- Hand knob that sets how hard two shear blades press together. Unscrewed fully, it frees them for sharpening.
- Datum: the top of the steel washer it presses on, 17 mm across.
- Turns over a flat handle head whose face is at 0.5 mm height.
- Bolt on its axis: a cone from 7.86 mm at the datum to 5.35 at 2 mm height, then M6 thread up to 11.5 mm.
- Must hold and turn a bought M6 lock nut, 10 mm across flats and 7 mm high.
- A snap-in cap shuts the nut in: a 23.4 mm disc, 1.6 thick, with four legs at 90 degrees. Their barbs stand out 0.5 mm, 6.2 mm below the disc.
- Presses with 155 N, up to 550 N in a hard cut.
- Turned with wet or gloved fingers; sun and rain. 50,000 a year.

Wet fingers need something to push against, so the knob has four lobes, 42 mm across, with rounded scallops between them. It is injection moulded in UV-stabilised PA6-GF30, which stays stiff under the steady pressure.

Solid lobes would sink, so the knob is a shell with 2 mm walls and a central hub on four ribs. The hub bears on the washer. The rim stays 2 mm above the datum, so it clears the handle by 1.5 mm.

The nut drops from above into a hexagon pocket 10.3 mm across flats. Its floor is 3.5 mm thick and takes the pressure. The hole below flares to clear the bolt's cone.

The cap rests on top of the hub, and its barbs catch under a ledge 5.9 mm lower. Between the ribs the ledge is open from below, so the two mould halves meet there and the catch needs no moving core.

CAD program (FreeCAD, mm):

```python
"""Knob, crown up, with the bolt's axis on Z.

z = 0 is the plane in which the blades shear. The brief's datum, the washer's top, is at z = HUB_Z = 9.5.
"""

import math
import FreeCAD as App
import Part
from FreeCAD import Vector

DRAFT = 1.5
PIVOT_SEAT = 6  # height of the seat in the handle; on it lie a washer, a disc spring and the upper washer
THREAD_D = 6
NUT_AF = 10
WASHER_T = 1.5
DISC_H = 0.5
DISC_Z = PIVOT_SEAT + WASHER_T
HEX_PLAY = 0.3  # across the flats, in the nut's pocket
KNOB_R, LOBE_R, SCALLOP_R = 21, 9, 10
KNOB_RIM, LOBE_TOP, KNOB_TOP, KNOB_WALL = 11.5, 18.5, 26.5, 2
HUB_D, HUB_Z = 16, DISC_Z + DISC_H + WASHER_T
NUT_Z, CATCH_Z = 13, 19
CAP_D, CAP_T, CAP_PLAY = 23.4, 1.6, 0.1

Z_AXIS = Vector(0, 0, 1)


def tan(degrees):
    return math.tan(math.radians(degrees))


def polar(r, degrees):
    return r * math.cos(math.radians(degrees)), r * math.sin(math.radians(degrees))


def arc_outline(z, points):
    """A closed outline of arcs at height z; every second point lies between the ends of an arc."""
    p = [Vector(x, y, z) for x, y in points]
    p.append(p[0])
    return Part.Wire([Part.Arc(p[i], p[i + 1], p[i + 2]).toShape() for i in range(0, len(p) - 1, 2)])


def bore(z, d, depth, draft=0.7):
    """A cored hole from height z that widens toward its mouth."""
    return Part.makeCone(
        d / 2, d / 2 + abs(depth) * tan(draft), abs(depth),
        Vector(0, 0, z), Vector(0, 0, math.copysign(1, depth)),
    )


def dome(drop=0):
    """The knob's crown, as a solid to cut it to."""
    flat = Vector(CAP_D / 2 + 0.8, 0, KNOB_TOP - drop)
    skirt = Vector(KNOB_R + 1, 0, LOBE_TOP - 1.5 - drop)
    r = 16
    chord = skirt - flat
    sagitta = r - math.sqrt(r**2 - (chord.Length / 2) ** 2)
    outward = Vector(-chord.z, 0, chord.x).normalize()
    middle = (flat + skirt) * 0.5 + outward * sagitta
    lines = Part.makePolygon([skirt, Vector(skirt.x, 0, 0), Vector(0, 0, 0), Vector(0, 0, flat.z), flat])
    profile = Part.Wire(lines.Edges + [Part.Arc(flat, middle, skirt).toShape()])
    return Part.Face(profile).revolve(Vector(0, 0, 0), Z_AXIS, 360)


def lobes(wall=0):
    """The knob's outline at its rim, moved inward by a wall."""
    lobe_at, reach = KNOB_R - LOBE_R, LOBE_R + SCALLOP_R
    scallop_at = (lobe_at + math.sqrt(2 * reach**2 - lobe_at**2)) / 2  # x and y of its centre
    x = lobe_at + (LOBE_R - wall) * (scallop_at - lobe_at) / reach  # where lobe meets scallop
    y = (LOBE_R - wall) * scallop_at / reach
    r = KNOB_R - wall
    m = scallop_at - (SCALLOP_R + wall) / math.sqrt(2)
    return arc_outline(KNOB_RIM, [
        (x, -y), (r, 0),
        (x, y), (m, m),
        (y, x), (0, r),
        (-y, x), (-m, m),
        (-x, y), (-r, 0),
        (-x, -y), (-m, -m),
        (-y, -x), (0, -r),
        (y, -x), (m, -m),
    ])


def lobed_body(height, wall=0, draft=3):
    """A solid on the knob's outline that narrows from the rim up."""
    top = lobes(wall + height * tan(draft)).translated(Vector(0, 0, height))
    return Part.makeLoft([lobes(wall), top], True, True)


def arc_slot(z, width):
    """The outline at height z of a slot along an arc, with round ends."""
    r, end, w = 15.2, 13, width / 2
    tip_r, tip_angle = math.hypot(r, w), end + math.degrees(math.atan2(w, r))
    return arc_outline(z, [
        polar(r + w, -end), (r + w, 0),
        polar(r + w, end), polar(tip_r, tip_angle),
        polar(r - w, end), (r - w, 0),
        polar(r - w, -end), polar(tip_r, -tip_angle),
    ])


def hexagon(z, across_flats):
    """A hexagon at height z with a corner on the X axis."""
    across_corners = across_flats / math.cos(math.radians(30))
    corners = [polar(across_corners / 2, angle) for angle in range(0, 360, 60)]
    return Part.makePolygon([Vector(x, y, z) for x, y in corners], True)


# leaves a hub on four ribs
hub_h = CATCH_Z - KNOB_RIM
hollow = lobed_body(hub_h, KNOB_WALL)
slot = Part.makeLoft(
    [arc_slot(CATCH_Z - 3, 3.6), arc_slot(CATCH_Z + 5, 3.6 - 2 * 8 * tan(DRAFT))], True, True
)
for lobe in range(0, 360, 90):
    hollow = hollow.fuse(slot.rotated(Vector(0, 0, 0), Z_AXIS, lobe))
hollow = hollow.removeSplitter().common(dome(2.4))
hub = Part.makeCone(HUB_D / 2 - hub_h * tan(1), HUB_D / 2, hub_h, Vector(0, 0, KNOB_RIM))
rib_top = 2.2 / 2
rib_foot = rib_top - hub_h * tan(1)
rib_profile = Part.makePolygon(
    [
        Vector(-KNOB_R, -rib_foot, KNOB_RIM),
        Vector(-KNOB_R, rib_foot, KNOB_RIM),
        Vector(-KNOB_R, rib_top, CATCH_Z),
        Vector(-KNOB_R, -rib_top, CATCH_Z),
    ],
    True,
)
rib = Part.Face(rib_profile).extrude(Vector(2 * KNOB_R, 0, 0))
for angle in (45, 135):
    hub = hub.fuse(rib.rotated(Vector(0, 0, 0), Z_AXIS, angle))
hollow = hollow.cut(hub.removeSplitter())

knob = lobed_body(KNOB_TOP - KNOB_RIM + 1).common(dome())
crown_edges = [
    e for e in knob.Edges
    if all(KNOB_RIM + 1 < v.Z < KNOB_TOP - 0.1 for v in e.Vertexes)
]
knob = knob.makeFillet(1, crown_edges)  # round the crown
knob = knob.cut(hollow).cut(bore(CATCH_Z, CAP_D + 2 * CAP_PLAY, 10))

# the cap rests on the hub
rest_h = KNOB_TOP - CAP_T - CATCH_Z
knob = knob.fuse(Part.makeCone(HUB_D / 2, HUB_D / 2 - rest_h * tan(1), rest_h, Vector(0, 0, CATCH_Z)))

# bears on the upper washer
knob = knob.fuse(Part.makeCylinder(HUB_D / 2 - 1, KNOB_RIM - HUB_Z, Vector(0, 0, HUB_Z)))
knob = knob.removeSplitter()

# takes an M6 nut, ISO 7040
nut_af, nut_depth = NUT_AF + HEX_PLAY, KNOB_TOP - NUT_Z
nut_pocket = Part.makeLoft(
    [hexagon(NUT_Z, nut_af), hexagon(KNOB_TOP, nut_af + 2 * nut_depth * tan(1))], True, True
)
knob = knob.cut(nut_pocket)
knob = knob.cut(bore(NUT_Z, THREAD_D + 0.4, HUB_Z - NUT_Z, 18))  # clears the bolt's cone

result = knob.removeSplitter()
Part.show(result)
```
